Design the turning shell of a multicopter motor. It holds the magnets outside the stator and drives the propeller hub, at up to 3,800 rpm.

Heights are from the motor's seat. The magnet ring is 113.94 mm outside and fills z = 9 to 33; it is bonded in from below. The windings end at z = 35. The fixed base has a flange up to z = 2. A disc spring on the 12 mm shaft pushes up at z = 40.5. The shaft is pressed in from above, and its head bears at z = 51. There the hub also sits, over a boss of at most 36 mm, with four M4 screws on a 26 mm circle.

The propeller pulls with 285 N and takes 13 N m. Hot air must escape from the windings. Outdoors, 1,600 a year.

Magnets and shaft must run on one axis, so I turn the magnet seat and the shaft's bore in one chucking from 6061-T6. Vents and threads follow on the mill.

The skirt is 118 mm outside and 114 mm inside, 2 mm thick. At 3,800 rpm a 250 g magnet ring would stretch it with about 350 N, or 7 MPa, if it carried the ring alone. A 0.7 mm shoulder at z = 33 sets the magnets' height, and the rim stops at z = 2.5, clear of the base.

The roof grows from 2 mm at the edge to 4 mm at the boss, where any uneven pull of the magnets bends it most. Thrust passes from hub to shaft within the boss and leaves the roof alone. The boss, 35.94 mm across, gives the M4 screws 10.5 mm of thread and the shaft an equally long grip.

Eighteen vents are cut from outside between z = 34.5 and 39.5, just above the magnets. Each opens about 9 × 5 mm inside, and the turning bell throws the air out through them.

The part in build123d (millimetres):

```python
"""Motor bell. With magnets, shaft and hub it is balanced to G 2.5, by putty under its roof."""

from collections import namedtuple
from math import cos, radians, sin
from build123d import *

PITCH = {3: 0.5, 4: 0.7, 5: 0.8, 6: 1, 8: 1.25, 10: 1.5}
LEAD_IN = 0.5
STATOR_Z = 10
STACK = 20
SHAFT_D = 12
MAGNET_D, MAGNET_Z = 114, (9, STATOR_Z + STACK + 3)
BELL_D, BELL_Z, BELL_ROOF, BELL_BOSS_D, BELL_TOP = 118, (2.5, 42.5), 40.5, 36, 51
BELL_VENTS, BELL_VENT_Z, BELL_VENT_H, BELL_VENT_D, BELL_VENT_DEPTH = 18, 34.5, 5, 20, 4
HUB_SCREW_R = 13
Z = Vector(0, 0, 1)
Drilling = namedtuple("Drilling", "at along d depth tap blind sink ream", defaults=(False, False, 0, False))


def drill(holes):
    for h in holes:
        with Locations(Plane(h.at, z_dir=-Vector(h.along))):
            down = (Align.CENTER, Align.CENTER, Align.MAX)
            Cylinder(h.d / 2, h.depth, align=down, mode=Mode.SUBTRACT)
            if h.blind and h.tap:
                Cylinder((h.d - PITCH[h.d]) / 2, h.depth + 3 * PITCH[h.d], align=down, mode=Mode.SUBTRACT)
            if h.sink:
                Cone(h.d / 2, h.sink / 2, (h.sink - h.d) / 2, align=down, mode=Mode.SUBTRACT)


def polar(r, angle):
    return r * cos(radians(angle)), r * sin(radians(angle))


def square(r, turn=45):
    """Four places on a bolt circle."""
    return [polar(r, turn + 90 * k) for k in range(4)]


def outline(*points, mode=Mode.ADD):
    """A polygon, whichever way round its points go."""
    area = sum(a[0] * b[1] - a[1] * b[0] for a, b in zip(points, points[1:] + points[:1]))
    return Polygon(*(points if area > 0 else points[::-1]), align=None, mode=mode)


def turned(profile):
    """A solid of revolution about z from (radius, z) points."""
    with BuildPart() as body:
        with BuildSketch(Plane.XZ):
            outline(*profile)
        revolve(axis=Axis.Z)
    return body.part


BELL_OUTSIDE = [(BELL_BOSS_D / 2 - LEAD_IN, BELL_TOP), (BELL_BOSS_D / 2 - 0.03, BELL_TOP - LEAD_IN), (BELL_BOSS_D / 2 - 0.03, BELL_Z[1] + 2), (BELL_D / 2 - 1, BELL_Z[1]), (BELL_D / 2, BELL_Z[1] - 1), (BELL_D / 2, BELL_Z[0])]
BELL_INSIDE = [(MAGNET_D / 2 + LEAD_IN, BELL_Z[0]), (MAGNET_D / 2, BELL_Z[0] + LEAD_IN), (MAGNET_D / 2, MAGNET_Z[1]), (MAGNET_D / 2 - 0.7, MAGNET_Z[1]), (MAGNET_D / 2 - 0.7, BELL_ROOF), (SHAFT_D / 2, BELL_ROOF)]
BELL_VENT_R = BELL_D / 2 + BELL_VENT_D / 2 - BELL_VENT_DEPTH
BELL_HOLES = [Drilling((*p, BELL_TOP), -Z, 4, BELL_TOP - BELL_ROOF, tap=True) for p in square(HUB_SCREW_R)]

with BuildPart() as bell:
    add(turned([*BELL_OUTSIDE, *BELL_INSIDE, (SHAFT_D / 2, BELL_TOP)]))
    with BuildSketch(Plane.XY.offset(BELL_VENT_Z)):
        with PolarLocations(BELL_VENT_R, BELL_VENTS):
            Circle(BELL_VENT_D / 2)
    extrude(amount=BELL_VENT_H, mode=Mode.SUBTRACT)
    drill(BELL_HOLES)

result = bell.part
```
